The crawler's drive motor lies lengthwise above the belly plate and turns a bevel pinion. Your part holds the motor by its front face.

Datum: motor face y = 0, forward positive; belly plate z = 0; motor axis at x = 0, z = 35. The motor has a 28 mm pilot, 2 high, and four M4 threads on a 35 mm circle, at 45°. The pinion's hub, 22 across, begins at y = 8. Gears turn on both sides at x ±24, and a shaft passes above at z = 58. A bevel wheel turns ahead; beyond y = 8 keep below z = 9 (screw heads below 12, as far as y = 25), and end before y = 35. Only the heads of the motor's own screws may stand higher, beside the pinion's hub, as far as y = 12.

The belly plate is 12 mm aluminium and can take blind holes, plain or tapped, anywhere under the part. The pinion's teeth push up or down with up to 1.6 kN, 11.5 mm off the axis at y = 23. The motor must go back to the same place after service, or the bevel gears lose their setting. 25 a year.

The free space is an L: up behind the pinion, and forward under it. So the bracket is an upright plate with a foot, milled from one block of 6061 so that motor face and foot stay square.

The upright is 7 thick, 1 mm short of the pinion's hub. It is 45 wide, with 1.5 mm to the gears on each side, and 56 high, 2 mm under the shaft. A 28 mm bore centres the motor, and four 4.5 mm holes take its screws.

The foot is 7 thick and reaches 30 mm forward. Two M4 screws stand at x ±17, y 16. With 1.6 kN upward at x 11.5 and y 23, the nearer one takes 1.6 × 28.5 / 34 × 23 / 16 = 1.9 kN, within a steel M4's preload.

Screws alone would let the bracket shift within their clearance. Two 4 mm dowels at y 24 bring it back to its place; their holes are 4.05 mm, so that it still lifts off.

The part in OpenSCAD (millimetres):

```openscad
// Motor bracket. The motor's face is y = 0, and the foot stands on z = 0.

$fn = 96;
eps = 0.01;

SIDES = [-1, 1];
CLEAR_4 = 4.5;
DOWEL_PLAY = 0.05;
WHEEL_D = 170;
AXLE_Z = WHEEL_D / 2;
BELLY_Z = 50;
MOTOR_PILOT = 28;
MOTOR_PCD = 35;
MOTOR_PLATE = 7;
MOTOR_FOOT = [30, 7];
MOTOR_BRACKET_W = 45;
MOTOR_SCREWS = [for (s = SIDES) [s * 17, 16]];
MOTOR_DOWELS = [for (s = SIDES) [s * 17, 24]];

axis = AXLE_Z - BELLY_Z;
half = MOTOR_BRACKET_W / 2;
top = axis + 21;
corner_r = 8;

module ring_of(diameter, count, start = 45) {
    for (k = [0 : count - 1])
        rotate([0, 0, start + 360 * k / count])
            translate([diameter / 2, 0, 0])
                children();
}

// A hole down from z = 0, open at both ends.
module bored(d, depth) {
    translate([0, 0, -depth - eps])
        cylinder(d = d, h = depth + 2 * eps);
}

module plate_outline() {
    hull() {
        translate([-half, 0])
            square([MOTOR_BRACKET_W, top - corner_r]);
        for (s = SIDES)
            translate([s * (half - corner_r), top - corner_r])
                circle(r = corner_r);
    }
}

difference() {
    union() {
        translate([0, MOTOR_PLATE, 0])
            rotate([90, 0, 0])
                linear_extrude(height = MOTOR_PLATE)
                    plate_outline();
        translate([-half, 0, 0])
            cube([MOTOR_BRACKET_W, MOTOR_FOOT[0], MOTOR_FOOT[1]]);
    }

    translate([0, MOTOR_PLATE, axis])
        rotate([-90, 0, 0]) {
            bored(MOTOR_PILOT, MOTOR_PLATE);
            ring_of(MOTOR_PCD, 4)
                bored(CLEAR_4, MOTOR_PLATE);
        }

    for (p = MOTOR_SCREWS)
        translate([p[0], p[1], MOTOR_FOOT[1]])
            bored(CLEAR_4, MOTOR_FOOT[1]);

    for (p = MOTOR_DOWELS)
        translate([p[0], p[1], MOTOR_FOOT[1]])
            bored(4 + DOWEL_PLAY, MOTOR_FOOT[1]);
}
```
